- Widens the end of a 20 mm aluminium cheek, so that a buffer on a gantry's lifting ram lands fully.
- Datum: the cheek's outer face, its end edge, and the middle of its buffer track.
- Buffer: 40 mm in diameter with a flat of 30 mm. Its axis runs parallel to the cheek, 1 mm inside the outer face, so its flat reaches 14 mm beyond that face.
- Cheek: M8 threads 17 mm from the end, 25 mm either side of the middle. Sunk heads of other screws lie 29 mm from the end, 26.5 mm either side; they must stay reachable after removal of this part.
- Load: 45 J a landing. If the buffer gives 15 mm, the force peaks at 6 kN, about half of it on this part.
- 160 a year.

The buffer's flat stands out 14 mm, so a 15 mm plate on the cheek's face catches all of it with 1 mm to spare. Its end edge lies flush with the cheek's, and the two form one landing.

About 3 kN tries to slide the plate along the cheek. Two M8 screws of class 12.9 at some 25 kN each hold 2 x 25 x 0.15 = 7.5 kN by friction, so no step or pin is needed.

At 90 x 60 mm it lies flat over the sunk heads near the end; take out two screws and they are free again. Its holes sit 13 mm off the middle, toward the landing edge, as the sunk heads lie almost under the middle. The corners have a 5 mm radius, which leaves 80 mm of straight edge for a 30 mm flat.

On the flat's 707 mm2, 6 kN presses with only 8.5 MPa, which aluminium would bear too; S235 is cheaper. It is laser-cut, drilled, tumbled to break the edges that the buffer and hands meet, and painted. Its back and the seats of the screw heads stay bare, as paint would creep there and slacken the screws.

The model, in CadQuery:

```python
"""Striker. The origin is the plate's middle, on the cheek's outer face; z points away from the cheek, and the landing edge is y = 30."""

import cadquery as cq

MEDIUM = 15
CORNER = 5  # of plates
STRIKER_W, STRIKER_H, STRIKER_SCREW_X, STRIKER_SCREW_Y = 90, 60, 25, 13
CLEARANCE = {5: 5.5, 6: 6.6, 8: 9, 10: 11, 12: 13.5, 16: 18}  # ISO 273 medium, except M16, which has 17.5 there

STRIKER_SPOTS = [(x, STRIKER_SCREW_Y) for x in (-STRIKER_SCREW_X, STRIKER_SCREW_X)]

result = (
    cq.Workplane("XY")
    .box(STRIKER_W, STRIKER_H, MEDIUM, centered=(True, True, False))
    .edges("|Z")
    .fillet(CORNER)
    .faces(">Z")
    .workplane(origin=(0, 0, MEDIUM))
    .pushPoints(STRIKER_SPOTS)
    .hole(CLEARANCE[8])
)
```
